- Carries the lift at either end of a warehouse vehicle; one shape serves both ends. 400 a year.
- Datum: vehicle's middle, x outward, y across.
- Welded to: bulkhead face x = 336; 6 mm cheeks below, centred on y = ±337, to x = 461; gussets y = ±112; side skins, inner faces y = ±343, to x = 400; at the front only, the castor beam's two 8 mm lugs below, x = 460 to 468 and 552 to 560, out to y = ±68.
- Cowl inside: radius 163 about (458, ±180).
- Jacks (397, ±295): 30 mm tube passes down; four M8 from below, 60 × 52, centred at x = 406.
- Guides (397, ±160): 28 mm spigot, three M5 on 46.
- Bearing packers (422, ±92), 74 × 20: M6, 56 apart.
- Threads: M8 (540, ±180); M6 (459.5 and 541.5, -1 and -27), (558, ±124); M5 (466 and 480, -122), (350, ±60); M4 (510, ±129 and ±281).
- A 16 mm grommet hole at (559, -84).
- Loads: 2.1 kN down a jack, 3.6 kN up at x = 510.
- Jacks, guides and bearings must line up after welding.

Welding will pull this plate out of flat, yet the jacks, guides and shaft bearings must line up. So I cut it by laser from 8 mm S235, weld it in, and only then face six seats in one setting. They are drawn 1 mm deep, which leaves 7 mm under them. Facing sets height and squareness, not place, and a laser-cut hole that has been through welding can't place a guide's spigot. So the laser must cut the guides' two holes at 26 mm and leave out the M5 holes round them. In the same setting as the seats, I bore the two holes to 28 H7, 320 mm apart, and drill and tap the M5. The program shows the finished plate.

Each jack stands 61 mm from the bulkhead and 42 mm from a cheek, so its load goes into two welded edges close by.

The long sides end at y = ±337, the middle of the cheeks' thickness. That leaves a 3 mm ledge for the weld. Near the bulkhead, ears reach out to ±343 to meet the skins. The front corners taper to y = ±265 at x = 575, which keeps them inside the cowl's round corners.

Two further M8 holes at (480, ±260) hold the plate on the mill, together with the pair at x = 540.

At the front, the two M6 holes at x = 459.5 reach 2.5 mm over a lug of the castor beam, whose face is at x = 460, so a weld along that face would run into their threads. I therefore tap these two before welding, on every plate, since one shape serves both ends, and leave that face unwelded from y = -37 to y = 9. The weld then stops 7 mm short of the holes. For its half of the 3.6 kN, the lug keeps 90 mm of weld on that face and all 136 mm on the other.

CAD program (FreeCAD, mm):

```python
"""Platform."""

import math
import FreeCAD as App
import Part
from FreeCAD import Vector

BODY_X, BODY_Y = 400, 345  # half length and half width of the orange body
SKIN = 2
INNER_Y = BODY_Y - SKIN
PLATE = 6
BULKHEAD_X = 330  # inner face
FLOOR_X = BULKHEAD_X + PLATE
PLATFORM_T = 8
PLATFORM_X = 575
PLATFORM_TIP = 265
CHEEK_X = 461
SHIM = 3
CHEEK_Y = INNER_Y - SHIM
EAR_X = BODY_X - SKIN
TAPE_HOLE, TAPE_HOLE_D = (559, -84), 16
TAB_Y = 124
TAB_SCREW_X = 558
JACKING_X = 540
JACKING_Y = 180
POST_X = 397
SEAT_DEPTH = 1  # the seats of jacks, guides and bearings are faced in one setting after welding
JACK_Y = 295
JACK_OFFSET = 9
JACK_SEAT = (90, 80, 10.5)
JACK_PITCH = (60, 52)
JACK_HOLE = 32
CENTRES = 25
GUIDE_Y = 160
GUIDE_SEAT = 59
GUIDE_PILOT = 28
GUIDE_CIRCLE = 46
SHAFT_X = POST_X + CENTRES
PILLOW_Y = 92
PILLOW_PITCH = 56
PACKER_SEAT = (78, 24, 10.5)
BELT_PITCH = 5
BELT_TEETH = 60
BELT_ANGLE = 10
SHAFT_TEETH, MOTOR_TEETH = 32, 24
BELT_FREE = BELT_PITCH * (BELT_TEETH - (SHAFT_TEETH + MOTOR_TEETH) / 2)
BELT_SPAN = (BELT_FREE + math.sqrt(BELT_FREE ** 2 - 2 * (BELT_PITCH * (SHAFT_TEETH - MOTOR_TEETH) / math.pi) ** 2)) / 4
LIFT_MOTOR_X = SHAFT_X + BELT_SPAN * math.cos(math.radians(BELT_ANGLE))
LIFT_MOTOR_Y = 45
MOUNT_SCREWS = [(a * 41, y) for a in (-1, 1) for y in (-46, -72)]  # the two nearer the bulkhead are tapped before welding; at the front they reach over a lug
SWITCH_X = 446
SWITCH_Y = -122
SWITCH_SCREW_XS = (20, 34)
LEAD_SCREW_X = 350
LEAD_SCREW_Y = 60
BOX_X = 510
BOX_Y = 205
BOX_FEET = 152
CLEAR = {3: 3.4, 4: 4.5, 5: 5.5, 6: 6.6, 8: 9, 10: 11}


def ring_of(circle, count, start):
    return [(circle / 2 * math.cos(a := math.radians(start + 360 * k / count)), circle / 2 * math.sin(a)) for k in range(count)]


def shifted(points, by):
    return [(x + by[0], y + by[1]) for x, y in points]


def pair(centre, apart, along="x"):
    return shifted([(s * apart / 2, 0) if along == "x" else (0, s * apart / 2) for s in (-1, 1)], centre)


def grid(pitch, centre=(0, 0)):
    return shifted([(a * pitch[0] / 2, b * pitch[1] / 2) for a in (-1, 1) for b in (-1, 1)], centre)


GUIDE_SCREWS = ring_of(GUIDE_CIRCLE, 3, 60)
JACK_SCREWS = grid(JACK_PITCH, (JACK_OFFSET, 0))
PILLOW_SCREWS = pair((0, 0), PILLOW_PITCH)
PLATFORM_JACKS, PLATFORM_GUIDES, PLATFORM_PILLOWS = pair((POST_X, 0), -2 * JACK_Y, "y"), pair((POST_X, 0), -2 * GUIDE_Y, "y"), pair((SHAFT_X, 0), -2 * PILLOW_Y, "y")
LEAD_SCREWS = pair((LEAD_SCREW_X, 0), 2 * LEAD_SCREW_Y, "y")
FIXTURE_HOLES = pair((480, 0), 520, "y")  # with the holes for the jacking screws, they hold a platform on the mill
PLATFORM_TAPS = {
    8: pair((JACKING_X, 0), 2 * JACKING_Y, "y") + FIXTURE_HOLES,
    6: shifted(MOUNT_SCREWS, (LIFT_MOTOR_X, LIFT_MOTOR_Y)) + pair((TAB_SCREW_X, 0), 2 * TAB_Y, "y"),
    5: [(SWITCH_X + x, SWITCH_Y) for x in SWITCH_SCREW_XS] + LEAD_SCREWS,
    4: [p for s in (1, -1) for p in pair((BOX_X, s * BOX_Y), BOX_FEET, "y")],
}
SEAT_TAPS = {5: [p for at in PLATFORM_GUIDES for p in shifted(GUIDE_SCREWS, at)], 6: [p for at in PLATFORM_PILLOWS for p in shifted(PILLOW_SCREWS, at)]}
PLATFORM_JACK_HOLES = [p for at in PLATFORM_JACKS for p in shifted(JACK_SCREWS, at)]


def holes(d, points):
    return [Part.makeCylinder(d / 2, PLATFORM_T, Vector(x, y, 0)) for x, y in points]


def rounded_seats(size, points):
    length, width, radius = size
    seats = []
    for x, y in points:
        box = Part.makeBox(length, width, SEAT_DEPTH, Vector(x - length / 2, y - width / 2, PLATFORM_T - SEAT_DEPTH))
        uprights = [e for e in box.Edges if e.BoundBox.ZLength > SEAT_DEPTH / 2]
        seats.append(box.makeFillet(radius, uprights))
    return seats


def platform_outline():
    side = CHEEK_Y - PLATE / 2
    half = [(FLOOR_X, INNER_Y), (EAR_X, INNER_Y), (EAR_X, side), (CHEEK_X, side), (PLATFORM_X, PLATFORM_TIP)]
    points = [Vector(x, -y, 0) for x, y in half] + [Vector(x, y, 0) for x, y in reversed(half)]
    return Part.Face(Part.makePolygon(points + points[:1]))


plate = platform_outline().extrude(Vector(0, 0, PLATFORM_T))

cuts = holes(JACK_HOLE, PLATFORM_JACKS)
cuts += holes(GUIDE_PILOT, PLATFORM_GUIDES)
cuts += holes(TAPE_HOLE_D, [TAPE_HOLE])
cuts += holes(CLEAR[8], PLATFORM_JACK_HOLES)
for d, points in [*PLATFORM_TAPS.items(), *SEAT_TAPS.items()]:
    cuts += holes(d, points)
plate = plate.cut(cuts)

seats = rounded_seats(JACK_SEAT, shifted(PLATFORM_JACKS, (JACK_OFFSET, 0)))
seats += [Part.makeCylinder(GUIDE_SEAT / 2, SEAT_DEPTH, Vector(x, y, PLATFORM_T - SEAT_DEPTH)) for x, y in PLATFORM_GUIDES]
seats += rounded_seats(PACKER_SEAT, PLATFORM_PILLOWS)
plate = plate.cut(seats)

result = plate.removeSplitter()
Part.show(result)
```
